Please design the retainer that keeps a steering pinion on its gearhead shaft. The shaft is 14 mm in diameter, stands upright, and ends 2 mm below the pinion's top face. It has an M4 thread 10 mm deep in its end. The pinion rests on a shoulder below and has a 14 mm bore. Its 5 mm keyway is open at the top and reaches 9.25 mm from the axis; the loose square key must not climb out. The tooth roots lie on a 42 mm circle, and a mating gear runs past outside that.

The vehicle's deck is 6 mm above the pinion's top face. The teeth are straight, so there is no steady axial force, only vibration. 400 a year, indoors.

With hardly any load, the job is to cover the keyway and clamp the pinion, not the shaft.

The disc is 29.5 mm across. Its edge lies well outside the 9.25 mm keyway and well inside the tooth roots. A 13.9 mm spigot centres it in the pinion's bore. The spigot is 1.5 mm deep, so it stops 0.5 mm short of the shaft and the screw pulls the disc down on the pinion.

The flange is only 2 mm thick, while the countersink for an M4 head is 2.2 mm deep. The spigot supplies the missing depth, and the head ends flush. That leaves 4 mm to the deck. Vibration could back a dry screw out that far, and nothing in the disc locks it, so I fit it with medium-strength threadlocker. Screw and shaft thread are degreased first, and a hexagon key still undoes the screw.

It is a plain turned part, so I take free-cutting bar, finish it in one chucking with parting off, and zinc plate it.

The model, in CadQuery:

```python
"""Pinion disc."""

import cadquery as cq

CLEAR = {2.5: 2.9, 3: 3.4, 4: 4.5, 5: 5.5, 6: 6.6}  # ISO 273
SUNK_HEAD = 2.24  # ISO 10642, times d
LEAD = 0.5  # lead-in chamfer
EDGE = 0.3  # broken edge
GEARHEAD_SHAFT_D = 14
DISC_D, DISC_T, DISC_SPIGOT = 29.5, 2, 1.5

# Nothing in the disc locks its M4 screw, which is fitted with medium-strength threadlocker
result = (
    cq.Workplane("XY")
    .circle(DISC_D / 2)
    .extrude(DISC_T)
    .faces("<Z")
    .edges()
    .chamfer(EDGE)
    .faces(">Z")
    .edges()
    .chamfer(LEAD)
    .faces("<Z")
    .workplane(origin=(0, 0, 0))
    .circle((GEARHEAD_SHAFT_D - 0.1) / 2)
    .extrude(DISC_SPIGOT)
    .faces("<Z")
    .edges()
    .chamfer(EDGE)
    .faces(">Z")
    .workplane(origin=(0, 0, 0))
    .cskHole(CLEAR[4], 4 * SUNK_HEAD, 90)
)
```
